A transformer's rating plate has to sit on the outside of its finned tank, where there is no flat wall.

- The rating plate is stainless steel, 160 x 110 x 1 mm, with four 3.2 mm holes at 140 x 90 mm. It is riveted on after painting, by 3 mm rivets whose closed heads are 5.2 mm across.
- The fins stand upright at 55 mm pitch. Their tips are 10.4 mm wide and lie in one plane. The plate's centre lies midway between two tips.
- The holder is welded to the tips before painting and must not rock.
- It carries only the plate's 0.14 kg, outdoors.
- 600 a year.

A flat piece of 2 mm S235, laser cut and painted with the tank, is enough for this load. Its length comes from the fins. Four tips lie at 27.5 and 82.5 mm either side of the centre, and the outer two end at 87.7 mm. At 180 mm long the holder covers all four fully; a piece as long as the rating plate would catch only 2.7 mm of the outer ones.

The height is 130 mm, which leaves a 10 mm border round the plate for welding. The rivet holes repeat the plate's pattern, 140 x 90 mm. They fall between the fins, where the closed heads clear the nearest tip by 4.7 mm. The corners are rounded to 5 mm.

The model, in build123d:

```python
"""Plate holder."""

from build123d import *

PLATE_W = 160
PLATE_H = 110
HOLDER_T = 2
PLATE_RIVETS, RIVET_HOLE, HOLDER_MARGIN = (140, 90), 3.2, 10
SIDES = (-1, 1)
RIVETS = [(a * PLATE_RIVETS[0] / 2, b * PLATE_RIVETS[1] / 2) for a in SIDES for b in SIDES]
length = PLATE_W + 2 * HOLDER_MARGIN
width = PLATE_H + 2 * HOLDER_MARGIN
thickness = HOLDER_T
holes = RIVETS
hole = RIVET_HOLE
corner = 5

with BuildPart() as part:
    with BuildSketch() as sketch:
        Rectangle(length, width)
        if corner:
            fillet(sketch.vertices(), corner)
        if holes:
            with Locations(*holes):
                Circle(hole / 2, mode=Mode.SUBTRACT)
    extrude(amount=thickness)

result = part.part
```
